Forty times a year we need the arm that moves a pair of sliding gears, weighing 30 N, up and down by 48 mm in the oil-sprayed gearbox of a drilling machine. It is carried by an upright rod with a 12 mm spigot over a 16 mm shoulder, clamped by an M10 nut, and reaches to the gears' axis 107 mm away, where the hub has a groove 10.4 mm wide and 31.6 mm in diameter, level with the rod's shoulder, between collars of about 40 mm. The hub turns at up to 2,200 rpm while the arm stands still, and the arm has to be pushed into the groove from the side.

The fork rubs on a spinning steel hub, so I choose cast iron, which slides well in oil, and mill it from continuous-cast bar. At 40 a year a flat shape from bar needs no pattern.

It is 10 mm thick throughout, which leaves 0.4 mm of play in the groove. The mouth is 32 mm wide and open at its end, so it slips over the 31.6 mm groove from the side. Its two prongs, each 10 mm wide, run 12 mm past the hub's axis. They lift on both sides of the hub and do not tilt it. About 4 mm of each collar bears on them.

The arm is 30 mm wide and widens to 52 mm at the prongs, with rounded transitions. Its weakest section is across the 12 mm hole: 30 N x 107 mm / (18 x 10² / 6) = 11 MPa. The fork needs no key on the rod, since the hub between its prongs keeps it in line.

CAD program (OpenSCAD, mm):

```openscad
// Shift fork.

$fn = 192;

SPINDLE_Y = -815;
MODULE = 2.5;
CLUSTER_SMALL = 22;
LAY_BIG = 66;
LAY_SMALL = 30;
BULL_TEETH = 74;
LAY_Y = SPINDLE_Y + MODULE * (BULL_TEETH + LAY_SMALL) / 2;
CLUSTER_Y = LAY_Y + MODULE * (LAY_BIG + CLUSTER_SMALL) / 2;
FORK_Z = [1950, 1960];
FORK_GROOVE_D = 32;
SHIFT_ROD_AT = [-85, -640];

eps = 0.01;

function extent(span) = span[1] - span[0];

// A cylinder along z, cut through both ends of the span.
module bore(d, zs) {
    translate([0, 0, zs[0] - eps])
        cylinder(d = d, h = extent(zs) + 2 * eps);
}

reach = norm(SHIFT_ROD_AT - [0, CLUSTER_Y]);

module blank() {
    // Arm
    circle(d = 30);
    translate([0, -15])
        square([reach, 30]);
    // Fork head, with rounded corners
    translate([reach + 12 - 46, -26])
        offset(r = 3)
            translate([3, 3])
                square([46 - 6, 52 - 6]);
    // Flare from the arm to the head
    polygon([
        [reach - 60, -15],
        [reach - 30, -26],
        [reach - 30, 26],
        [reach - 60, 15]
    ]);
}

module outline() {
    difference() {
        // Fillet the inner corners of the flare
        offset(r = -30)
            offset(delta = 30)
                blank();
        // Open slot that straddles the groove
        hull()
            for (x = [reach, reach + 40])
                translate([x, 0])
                    circle(d = FORK_GROOVE_D);
    }
}

module fork() {
    difference() {
        linear_extrude(height = extent(FORK_Z))
            outline();
        bore(12, [0, extent(FORK_Z)]);
    }
}

fork();
```
